- Ties a tether's buffer housing and a lifting frame to the floor of a plastic float.
- Datum: housing axis at floor level; x aft, y starboard, mm.
- Housing: steel, 68 diameter, passes through; its 74 collar rests on the plate's top.
- Four steel posts with M10 threads at (±55, ±70), 18 across, flush with the floor.
- Two upright steel cheeks stand on the plate at y ±46 to ±50, from x -60 to 184.
- Cable trunk, 40 diameter, at (8, -85), stands 6 above the floor.
- Bay walls at y ±173.
- At sea the housing pulls down with 9.9 kN, up to 30° off its axis; the tilt lifts one post with up to 4.4 kN. On the hook the cheeks carry the same 9.9 kN up to an eye at x 150, 170 above the floor; it pulls in line with a pin on the housing's axis, which then lies 235 below the floor.
- Flooded with sea water. 30 needed each year.

Housing and cheeks are steel and must become one frame with the plate, so I choose 316 and weld them. The plate itself is laser-cut from 12 mm sheet and needs no machining.

The bolts sit on ears outside the cheeks, where a key reaches them. An ear's root is 38 mm wide and 10 mm from its bolt: 4.4 kN x 10 mm over 38 x 12²/6 mm³ is 48 MPa. On the hook a straight pull bends the plate between housing and cheeks, 4.95 kN x 14 mm over some 74 mm of length, about 40 MPa. But the eye lies aft, so the pull leans by 20°: its 3.44 kN across the axis, 241 mm below the plate's middle, tilts the housing with 830 N m. If the float takes none of that, the strips before and behind the hole, 103 mm apart, bear 8.1 kN each. Spread over the housing's 68 mm and held at the cheeks, this bends the rear strip, 31.7 mm wide, by 4.05 kN x 31 mm: about 165 MPa. The pull along the axis presses the same strip down and adds nearly 40 MPa: some 200 MPa in all, and 316 yields at 205 MPa. So the plate as drawn has nothing in hand on the hook, and its window must start at x 86 instead of 66. The rear strip is then 51.7 mm wide and the two strips lie 113 mm apart: 3.67 kN x 31 mm gives 92 MPa, and with the pull along the axis about 130 MPa.

Between the ears the edge steps in to y 60. That clears the cable trunk by 5 mm and still leaves 10 mm outside each cheek for its weld. The 68.6 mm hole passes the housing, and the collar rests on the steel round it. A window of 112 x 76 mm between the cheeks saves about 0.8 kg; shortened to 92 mm it still saves 0.6 kg.

CAD program (CadQuery, mm):

```python
"""Load plate."""

import cadquery as cq

CLEAR = {3: 3.4, 4: 4.5, 5: 5.5, 6: 6.6, 8: 9, 10: 11, 12: 13.5, 16: 16.5, 24: 24.5}


def grid(xs, ys):
    return [(x, y) for x in xs for y in ys]


BARREL_D = 68
LOAD_X, LOAD_HALF, LOAD_T, LOAD_EAR, LOAD_WINDOW = 192, 60, 12, 16, (66, 178, -38, 38, 20)
LOAD_BOLT, LOAD_BOLT_AT = 10, (55, 70)  # tightened to 35 N m, steel on steel; the snatch at 30 degrees of roll puts 4.4 kN on a post
LOAD_BOLTS = grid(*((-v, v) for v in LOAD_BOLT_AT))

(x, y), e = LOAD_BOLT_AT, LOAD_EAR
side = [
    (-x - e, y + e),
    (e - x, y + e),
    (e - x + 6, LOAD_HALF),
    (x - e - 6, LOAD_HALF),
    (x - e, y + e),
    (x + e, y + e),
    (x + e + 6, LOAD_HALF),
    (LOAD_X, LOAD_HALF),
]

plate = (
    cq.Workplane("XY")
    .polyline([(a, -b) for a, b in side] + side[::-1])
    .close()
    .extrude(LOAD_T)
)

# corners at the foot of the ears, then the far end, then the ears
plate = (
    plate.edges("|Z")
    .filter(lambda edge: abs(abs(edge.Center().y) - LOAD_HALF) < 0.01 and edge.Center().x < LOAD_X - 1)
    .fillet(8)
)
plate = plate.edges("|Z and >X").fillet(10)
plate = plate.edges("|Z and (>Y or <Y)").fillet(14)

x0, x1, y0, y1, r = LOAD_WINDOW
window = (
    cq.Workplane("XY")
    .box(x1 - x0, y1 - y0, LOAD_T, centered=False)
    .edges("|Z")
    .fillet(r)
    .translate((x0, y0, 0))
)

result = (
    plate.cut(window)
    .faces(">Z")
    .workplane(origin=(0, 0, LOAD_T))
    .hole(BARREL_D + 0.6)
    .faces(">Z")
    .workplane(origin=(0, 0, LOAD_T))
    .pushPoints(LOAD_BOLTS)
    .hole(CLEAR[LOAD_BOLT])
)
```
